Design the flag that tells a linear slide where its carriage is. It rides on the carriage's side and passes through three fixed fork sensors. Datum: the carriage's side face is y 0, outwards positive; heights are from the slide's underside; x 0 is the flag's middle.

Two M3 threads wait in the side face at x ±5, z 63. The forks are open at the top. Their slots are 5 mm wide, centred on y 5.8, with the floor at z 14.4 and a beam window from z 19.3 to 21.7, 1 mm wide. A scale tape on the fixed base stands out to y 0.5 between z 35 and 45. An encoder bracket fills x below -8 up to z 51, and x below -15 up to z 65.5.

Once a limit sensor goes dark the carriage may run on for 8 mm, and the sensor must stay dark. Height needs some adjustment. 1,000 a year, speeds up to 3 m/s.

Sheet steel, 1 mm thick, is opaque, stiff enough and leaves 2 mm on each side in the fork. DC01 is laser-cut, given two bends and zinc-plated, so no press tool is needed.

The head lies on the carriage and the blade must hang at y 5.8, so the sheet steps outwards between them. I put the step at z 55 to 56, above the encoder bracket; from there the blade drops straight past the tape.

The blade is 10 mm wide. After 8 mm of overrun, 2 mm still stand past the beam's middle, so the limit stays dark. It also keeps 3 mm from the encoder bracket.

The tip is at z 17. Slots of 6.4 x 3.4 let the flag move 1.7 mm up or down. At the lowest setting the tip clears the fork's floor by 0.9 mm; at the highest it ends at z 18.7 and still covers the whole beam.

CAD program (CadQuery, mm):

```python
"""Flag. Its back, which lies on the carriage's side face, is y = 0; outwards is -Y here, against the brief's +y."""

import cadquery as cq

CLEAR = {3: 3.4, 4: 4.5, 5: 5.5}  # ISO 273 medium
BASE_W = 138
CARRIAGE_W = 140
SENSOR_W = 13.6
SENSOR_Y = -(BASE_W + SENSOR_W) / 2
FLAG_T, FLAG_R, FLAG_X, FLAG_W, FLAG_BLADE_W = 1, 1, 30, 18.5, 10
FLAG_TOP, FLAG_HEAD_H, FLAG_STEP_Z, FLAG_TIP_Z = 68, 10.3, 56, 17  # anywhere in its slots the tip clears the forks' floor and covers the beam
FLAG_SCREWS, FLAG_SLOT = [(FLAG_X - 5, 63), (FLAG_X + 5, 63)], 6.4
FLAG_REACH = -SENSOR_Y - CARRIAGE_W / 2 + FLAG_T / 2

outer_r = FLAG_R + FLAG_T
step, blade = FLAG_STEP_Z - FLAG_T, -FLAG_REACH + FLAG_T  # underside of the step, inner face of the blade

strip = (
    cq.Workplane("YZ")
    .moveTo(0, FLAG_TOP)
    .lineTo(0, step + outer_r)
    .tangentArcPoint((-outer_r, step), relative=False)
    .lineTo(blade + FLAG_R, step)
    .tangentArcPoint((blade, step - FLAG_R), relative=False)
    .lineTo(blade, FLAG_TIP_Z)
    .lineTo(-FLAG_REACH, FLAG_TIP_Z)
    .lineTo(-FLAG_REACH, FLAG_STEP_Z - outer_r)
    .tangentArcPoint((-FLAG_REACH + outer_r, FLAG_STEP_Z), relative=False)
    .lineTo(-FLAG_T - FLAG_R, FLAG_STEP_Z)
    .tangentArcPoint((-FLAG_T, FLAG_STEP_Z + FLAG_R), relative=False)
    .lineTo(-FLAG_T, FLAG_TOP)
    .close()
    .extrude(FLAG_BLADE_W / 2, both=True)
)

head = (
    cq.Workplane("XZ")
    .center(0, FLAG_TOP - FLAG_HEAD_H / 2)
    .rect(FLAG_W, FLAG_HEAD_H)
    .extrude(FLAG_T)
    .edges("|Y")
    .fillet(FLAG_R)
)

slots = (
    cq.Workplane("XZ")
    .pushPoints([(x - FLAG_X, z) for x, z in FLAG_SCREWS])
    .slot2D(FLAG_SLOT, CLEAR[3], 90)
    .extrude(FLAG_T)
)

result = strip.union(head).cut(slots)
```
